The pace of a small clockwork motor is set by the inertia of this rocking piece; it should hold a star wheel to about 300 rpm. The star has 12 points of 6 mm radius with roots at 4.6 mm, and its axis is 9 mm from the anchor's. The anchor is driven by up to 0.93 N at a point. It sits on a shaft with a 2.56 mm knurl, against a collar. The star runs from 2.8 to 3.4 mm above that collar, and the motor's side is 4.3 mm above it. From the anchor's axis there are 6.1 mm to a wall on the side away from the star, and 8.8 mm to the floor. Above and towards the star, a gear of 12.3 mm radius has its centre 18.7 mm across and 17.1 mm up. It must start with dry contacts. 30,000 a year.

This piece needs mass, hard-wearing contacts and an odd outline with the same section throughout. Pressing and sintering steel powder gives all of that without machining, and the pores hold oil.

Two pallets reach towards the star, 6.45 mm apart. Seen from its centre they span about 72°, or 2.4 of its pitches, so one is free while the other is pushed. Their faces are placed so that a point never pushes straight at the pivot, where dry friction could lock it.

The bob stands above the pivot, up to 11.5 mm, because the room is there: at 10° of swing it still clears the wall and the gear. The piece is 4 mm thick, far more than the star needs, to put mass into the bob. That leaves 0.3 mm to the motor's side. The pace has to be tested, and the bob is where to correct it.

The bore is 2.5 mm, a press fit on the knurl, with a 0.3 mm lead-in at the collar end.

The part in CadQuery (millimetres):

```python
"""Anchor. Two pallets span two and a half points of the star; the bob above them sets the pace. A point always pushes 37 degrees or more off the pivot, so it starts dry too."""

import cadquery as cq

ANCHOR_T = 4
ANCHOR_OUTLINE = [(-4.5, 3.35, 0.3), (-2.2, 3.35, 0.8), (-2.2, -3.1, 0.8), (-4.6, -3.1, 0.3), (-3.8, -5.5, 0.8), (0, -5.5, 1.5), (2.8, -1.5, 3), (2.8, 11.5, 2.5), (-4.3, 11.5, 2.5)]
SHAFT_D = 2.5
LEAD_IN = 0.3


def rounded(corners, thickness):
    """A flat plate with its outline through (x, y, corner radius)."""
    plate = cq.Workplane("XY").polyline([(x, y) for x, y, _ in corners]).close().extrude(thickness)
    for x, y, r in corners:
        plate = plate.edges(cq.selectors.NearestToPointSelector((x, y, thickness / 2))).fillet(r)
    return plate


anchor = (
    rounded(ANCHOR_OUTLINE, ANCHOR_T)
    .cut(cq.Workplane("XY").circle(SHAFT_D / 2).extrude(ANCHOR_T))
    .faces("<Z")
    .edges(cq.selectors.NearestToPointSelector((0, 0, 0)))
    .chamfer(LEAD_IN)
)

result = anchor
```
